A micro servo needs a lid that bears its output, closes over its gears and fixes it to a frame by two 1.4 screws, 17 apart, on a face at z 10.4 (mm from the centre of the case's underside, x away from the cable). Below it lies a 13.5×6.2 body whose deck rises from z 10.4 to z 10.8 as a spigot for the lid, 4.06 wide from x -3.4 to 5.68 with its corners cut off by 1, and widened by 4.76 rounds about (-3.4, 0) and (-0.58, 0); a 2.95 journal comes up at (-3.4, 0) with 2.8 N sideways from gears, over a 4.6 wheel that ends at z 14.85 and bears a 30° nib of 1.95 radius up to z 15.3, to be stopped 90° either side of -x. On (-0.58, 0) stand 4.58 wheels up to z 13.35, a 1.62 pinion up to z 14.85 and a 0.5 pin that ends at z 15.5, and on (2.22, -0.34) the motor's 1.56 pinion up to z 11.6; one 0.8×14 screw enters from above at (-5.9, 2.25), its head seated at z 16, another from below at (5.9, -2.25), its tip at z 14.2. Yearly need: 300,000.

The bearing, the pin's upper seat and the stops all have to agree with the gear axes, so I put them in one ABS moulding, parted at the seam.

The roof is 1.05 mm thick. The journal runs in a 2.98 mm bore through it. Beside the bore, a 210° track in the roof takes the 30° nib, and its ends are the stops, which leaves 180° of travel. The pin enters a blind 0.51 mm seat.

General walls are 1.05 mm. Beside the wheels the room opens to 2.4 mm radius, where 0.7 mm of wall remains. The ears are 1 mm thick with 1.5 mm holes, and blend into the end walls.

The upper screw passes through a corner post. The lower one cuts its thread in a 0.64 mm pilot over 3.8 mm. The top also has side ledges, end chamfers, a cross groove, a boss and a dimple.

The model, in FreeCAD:

```python
"""Top cover."""

import math
import FreeCAD as App
import Part
from FreeCAD import Vector

LENGTH, WIDTH, HEIGHT = 13.5, 6.2, 16
CORNER_R = 1.1
UPPER_SEAM = 10.4
EDGE_BREAK = 0.06
DRAFT = 0.6
WALL = 1.05
DECK = 10.8
ROOF = 14.95
ROOM_CHAMFER, ROOM_R = 1, 0.3
EAR_SPAN, EAR_SIDE_SPAN, EAR_WIDTH, EAR_EDGE_R, EAR_ROOT_R = 20, 17.8, 5.9, 0.12, 0.25
EAR_THICK = 1
EAR_HOLE_D, EAR_HOLE_SPAN = 1.5, 17
EAR_MARK_D, EAR_MARK_GRID, EAR_MARK_DEEP = 1.1, (15, 4), 0.04  # ejector marks under the ears
CROWN_WIDTH, CROWN_R = 5.7, 0.5
LEDGE_HIGH, LEDGE_LOW, LEDGE_R = 15.75, 14.5, 5
CABLE_END_CHAMFER, MOTOR_END_CHAMFER = (0.85, 0.6), (0.75, 1.4)  # along, down
GROOVE_X, GROOVE_WIDE, GROOVE_DEEP = -0.2, 0.55, 0.2
BOSS_AT, BOSS_D, BOSS_HIGH = (2.55, -0.6), 1.7, 0.15
DIMPLE_AT, DIMPLE_D, DIMPLE_DEEP, SCAR_D = (0.95, 1), 1.35, 0.12, 0.65
SCREW_POST_D = 1.7
HEAD_SINK = 0.2
CORNER_X, CORNER_Y = 5.9, 2.25
UPPER_SCREW_AT, LOWER_SCREW_AT = (-CORNER_X, CORNER_Y), (CORNER_X, -CORNER_Y)
SCREW_LONG = 14
CLEARANCE_D, PILOT_D, PILOT_SPARE = 0.85, 0.64, 0.6
CENTRES = 2.82  # of every stage
FACES = [0.55, 0.55, 0.75, 1.35]
WEB_THICK = 0.7
WHEEL_GAP = 0.15
END_PLAY = 0.05
STACK_PLAY = 0.1
COLLAR_HIGH = 0.1
THICKNESSES = [WEB_THICK, WEB_THICK, FACES[2]]
LEVELS = [DECK + COLLAR_HIGH + sum(THICKNESSES[:k]) + k * WHEEL_GAP for k in range(4)]  # undersides of the wheels
GEAR_ROOM_R = 2.4  # larger wheels would leave the wall beside them too thin to fill
OUTPUT_AT = (-3.4, 0)
PIN_AT = (OUTPUT_AT[0] + CENTRES, 0)
PIN_D = 0.5
PIN_TOP = 15.5
PIN_PLAY = 0.01
JOURNAL_D, JOURNAL_PLAY = 2.95, 0.03
TRAVEL = 180  # from stop to stop; pulses of 900 to 2100 microseconds use 120 of it
NIB_R, NIB_ANGLE, NIB_TOP = 1.95, 30, 15.3  # the stop nib runs in a track in the roof, under the bearing


def rounded_wire(corners):
    """A closed wire through corners given as (point, radius)."""
    arcs = []
    for k, (corner, radius) in enumerate(corners):
        if radius == 0:
            arcs.append((corner, None, corner))
            continue
        back = (corners[k - 1][0] - corner).normalize()
        ahead = (corners[(k + 1) % len(corners)][0] - corner).normalize()
        half = back.getAngle(ahead) / 2
        reach = radius / math.tan(half)
        middle = corner + (back + ahead).normalize() * (radius / math.sin(half) - radius)
        arcs.append((corner + back * reach, middle, corner + ahead * reach))
    edges = []
    for k, (start, middle, finish) in enumerate(arcs):
        if middle is not None:
            edges.append(Part.Arc(start, middle, finish).toShape())
        edges.append(Part.LineSegment(finish, arcs[(k + 1) % len(arcs)][0]).toShape())
    return Part.Wire(edges)


def draft_inset(height):
    """How far a drafted wall leans in over a height."""
    return height * math.tan(math.radians(DRAFT))


def tapered(outline, top):
    """A drafted block on the seam; outline(inset, z) gives its sections."""
    sections = [outline(0, UPPER_SEAM), outline(draft_inset(top - UPPER_SEAM), top)]
    return Part.makeLoft(sections, True, True)


def sector(radius, angle, height):
    """A slice of a disc, about -x."""
    disc = Part.makeCylinder(radius, height, Vector(0, 0, 0), Vector(0, 0, 1), angle)
    return disc.rotated(Vector(0, 0, 0), Vector(0, 0, 1), 180 - angle / 2)


def rectangle(inset, z):
    """The outline of the case."""
    x, y = LENGTH / 2 - inset, WIDTH / 2 - inset
    points = [(-x, -y), (x, -y), (x, y), (-x, y)]
    return rounded_wire([(Vector(*p, z), CORNER_R - inset) for p in points])


def octagon(inset, z):
    """The room inside the walls, its corners cut off for the lower screw."""
    x, y = LENGTH / 2 - WALL - inset, WIDTH / 2 - WALL - inset
    c = ROOM_CHAMFER - inset * (2 - math.sqrt(2))
    points = [(x - c, -y), (x, c - y), (x, y - c), (x - c, y), (c - x, y), (-x, y - c), (-x, c - y), (c - x, -y)]
    return rounded_wire([(Vector(*p, z), ROOM_R - inset) for p in points])


def top_cover_room():
    """All that is hollow under the top cover's roof."""
    half = Part.makeBox(LENGTH, WIDTH, HEIGHT, Vector(OUTPUT_AT[0], -WIDTH / 2, 0))
    room = tapered(octagon, ROOF).common(half)
    parts = []
    for axis, top in ((OUTPUT_AT, ROOF), (PIN_AT, LEVELS[3] + END_PLAY)):  # the walls are thinner beside the wheels
        high = top - UPPER_SEAM
        parts.append(Part.makeCone(GEAR_ROOM_R, GEAR_ROOM_R - draft_inset(high), high, Vector(*axis, UPPER_SEAM)))
    track = sector(NIB_R + STACK_PLAY, TRAVEL + NIB_ANGLE, NIB_TOP + STACK_PLAY - ROOF)
    parts.append(track.translated(Vector(*OUTPUT_AT, ROOF)))  # its ends are the stops
    # the output gear's bearing
    at = Vector(*OUTPUT_AT, ROOF)
    parts.append(Part.makeCylinder((JOURNAL_D + JOURNAL_PLAY) / 2, HEIGHT - ROOF - EDGE_BREAK, at))
    parts.append(Part.makeCone(JOURNAL_D / 2 + 2 * EDGE_BREAK, JOURNAL_D / 2, 2 * EDGE_BREAK, at))
    # the gear pin's upper seat
    at = Vector(*PIN_AT, ROOF)
    parts.append(Part.makeCylinder((PIN_D + PIN_PLAY) / 2, PIN_TOP + END_PLAY - ROOF, at))
    parts.append(Part.makeCone(PIN_D / 2 + EDGE_BREAK, PIN_D / 2, EDGE_BREAK, at))
    parts.append(Part.makeCylinder(PILOT_D / 2, HEAD_SINK + SCREW_LONG + PILOT_SPARE - UPPER_SEAM,
                                   Vector(*LOWER_SCREW_AT, UPPER_SEAM)))
    parts.append(Part.makeCylinder(CLEARANCE_D / 2, HEIGHT - UPPER_SEAM, Vector(*UPPER_SCREW_AT, UPPER_SEAM)))
    for x in (-EAR_MARK_GRID[0] / 2, EAR_MARK_GRID[0] / 2):
        for y in (-EAR_MARK_GRID[1] / 2, EAR_MARK_GRID[1] / 2):
            parts.append(Part.makeCylinder(EAR_MARK_D / 2, EAR_MARK_DEEP, Vector(x, y, UPPER_SEAM)))
    for part in parts:
        room = room.fuse(part)
    return room.removeSplitter()


def ears():
    side = EAR_SIDE_SPAN / 2
    edges = []
    for way in (1, -1):
        start = Vector(way * side, -way * EAR_WIDTH / 2, UPPER_SEAM)
        middle = Vector(way * EAR_SPAN / 2, 0, UPPER_SEAM)
        finish = Vector(way * side, way * EAR_WIDTH / 2, UPPER_SEAM)
        edges.append(Part.Arc(start, middle, finish).toShape())
        edges.append(Part.LineSegment(finish, Vector(-way * side, way * EAR_WIDTH / 2, UPPER_SEAM)).toShape())
    plate = Part.Face(Part.Wire(edges)).extrude(Vector(0, 0, EAR_THICK))
    for x in (-EAR_HOLE_SPAN / 2, EAR_HOLE_SPAN / 2):
        plate = plate.cut(Part.makeCylinder(EAR_HOLE_D / 2, EAR_THICK, Vector(x, 0, UPPER_SEAM)))
    top_edges = [e for e in plate.Edges if e.BoundBox.ZMin > UPPER_SEAM + EAR_THICK / 2]
    return plate.makeFillet(EAR_EDGE_R, top_edges)


def ear_roots():
    """The blends from the ears up into the end walls."""
    top = UPPER_SEAM + EAR_THICK
    long, wide = LENGTH + 4 * EAR_ROOT_R, WIDTH + 4 * EAR_ROOT_R
    base = Part.makeBox(long, wide, EAR_EDGE_R, Vector(-long / 2, -wide / 2, top - EAR_EDGE_R))
    core = Part.Face(rectangle(EDGE_BREAK / 2, top)).extrude(Vector(0, 0, 2 * EAR_ROOT_R))
    roots = base.fuse(core).removeSplitter()
    foot = [e for e in roots.Edges
            if abs(e.CenterOfMass.z - top) < 0.001
            and abs(e.CenterOfMass.x) < LENGTH / 2 and abs(e.CenterOfMass.y) < WIDTH / 2]
    roots = roots.makeFillet(EAR_ROOT_R, foot)
    wide = EAR_WIDTH - 2 * EAR_EDGE_R
    return roots.common(Part.makeBox(EAR_SPAN, wide, HEIGHT, Vector(-EAR_SPAN / 2, -wide / 2, 0)))


room, ear_plate, roots, end = top_cover_room(), ears(), ear_roots(), LENGTH / 2

block = tapered(rectangle, HEIGHT)
# the screw's post is flush with the corner
post = Part.makeCylinder(SCREW_POST_D / 2, HEIGHT - LEDGE_LOW, Vector(*UPPER_SCREW_AT, LEDGE_LOW)).common(block)

# chamfers at both ends, blended into the crown
flank = rounded_wire([
    (Vector(end, -WIDTH, UPPER_SEAM), 0),
    (Vector(end, -WIDTH, HEIGHT - MOTOR_END_CHAMFER[1]), 0),
    (Vector(end - MOTOR_END_CHAMFER[0], -WIDTH, HEIGHT), CROWN_R),
    (Vector(CABLE_END_CHAMFER[0] - end, -WIDTH, HEIGHT), CROWN_R),
    (Vector(-end, -WIDTH, HEIGHT - CABLE_END_CHAMFER[1]), 0),
    (Vector(-end, -WIDTH, UPPER_SEAM), 0),
])
cover = block.common(Part.Face(flank).extrude(Vector(0, 2 * WIDTH, 0)))

for way in (-1, 1):  # ledges along both faces
    y = way * CROWN_WIDTH / 2
    ledge = rounded_wire([
        (Vector(-end, y, LEDGE_LOW), 0),
        (Vector(GROOVE_X, y, LEDGE_HIGH), LEDGE_R),
        (Vector(end, y, LEDGE_HIGH), 0),
        (Vector(end, y, HEIGHT), 0),
        (Vector(-end, y, HEIGHT), 0),
    ])
    cover = cover.cut(Part.Face(ledge).extrude(Vector(0, way, 0)))
cover = cover.fuse(post).removeSplitter()

cover = cover.cut(Part.makeBox(GROOVE_WIDE, WIDTH, GROOVE_DEEP,
                               Vector(GROOVE_X - GROOVE_WIDE / 2, -WIDTH / 2, HEIGHT - GROOVE_DEEP)))

boss = Part.makeCylinder(BOSS_D / 2, BOSS_HIGH, Vector(*BOSS_AT, HEIGHT))
boss = boss.makeFillet(BOSS_HIGH / 2, [e for e in boss.Edges if e.CenterOfMass.z > HEIGHT + 0.9 * BOSS_HIGH])
cover = cover.fuse(boss)

cover = cover.cut(Part.makeCylinder(DIMPLE_D / 2, DIMPLE_DEEP, Vector(*DIMPLE_AT, HEIGHT - DIMPLE_DEEP)))
cover = cover.cut(Part.makeCylinder(SCAR_D / 2, 2 * DIMPLE_DEEP, Vector(*DIMPLE_AT, HEIGHT - 2 * DIMPLE_DEEP)))

cover = cover.fuse(ear_plate).removeSplitter()
cover = cover.fuse(roots).removeSplitter()
cover = cover.cut(room)
cover = cover.cut(Part.makeCone((JOURNAL_D + JOURNAL_PLAY) / 2, (JOURNAL_D + JOURNAL_PLAY) / 2 + EDGE_BREAK, EDGE_BREAK,
                                Vector(*OUTPUT_AT, HEIGHT - EDGE_BREAK)))

result = cover.removeSplitter()
Part.show(result)
```
